- The nut clamps the inner rings of a thrust bearing pair against a shaft's collar. If it gives, the whole axis has play.
- Shaft: M10 × 0.5 thread, starting 0.5 mm in front of the rings; the shaft runs on through the nut.
- Inner rings: 10 mm bore, 13.1 mm outside. The seals round them lie 0.3 mm below the ring's face and must not be rubbed.
- A fixed ring with a 16.5 mm bore surrounds the nut.
- Thrust: 375 N, both ways. Tightening: 3.5 N m, with thread locker, from the front only.
- 2,000 a year.

A tool can reach only the front face, so the nut is round, with two spanner slots across that face, 2 mm wide and 1 mm deep. At 14 mm outside it clears the surrounding ring by 1.25 mm all round.

It is turned from free-cutting steel and blackened. Thread and clamping face are cut in one chucking; a face out of square would bend the thin inner rings and make them run out.

The 0.3 mm chamfer brings the clamping face down to 13.4 mm, so it covers the whole 13.1 mm ring. What overhangs stays 0.3 mm clear of the seal.

Of its 4 mm of length, 3.5 mm engage the shaft's thread, which is seven turns. At 3.5 N m the clamp force is about 3.5 / (0.2 × 0.010) = 1.75 kN, well over four times the thrust, so the rings stay shut in both directions.

The part in CadQuery (millimetres):

```python
"""Lock nut. Origin in the slotted face; the other face clamps the thrust bearings' inner rings against the shaft's collar."""

import cadquery as cq

EDGE = 0.3
BEARING_71800 = (10, 19, 5, 13.1)
LOCK_NUT_D = 14
LOCK_NUT_L = 4
RING_SLOT = (2, 1)

result = (
    cq.Workplane("XY")
    .circle(LOCK_NUT_D / 2)
    .extrude(-LOCK_NUT_L)
    .edges("%CIRCLE")
    .chamfer(EDGE)
    .faces(">Z")
    .workplane()
    .hole(BEARING_71800[0])
    .faces(">Z")
    .workplane()
    .rect(LOCK_NUT_D, RING_SLOT[0])
    .cutBlind(-RING_SLOT[1])
)
```
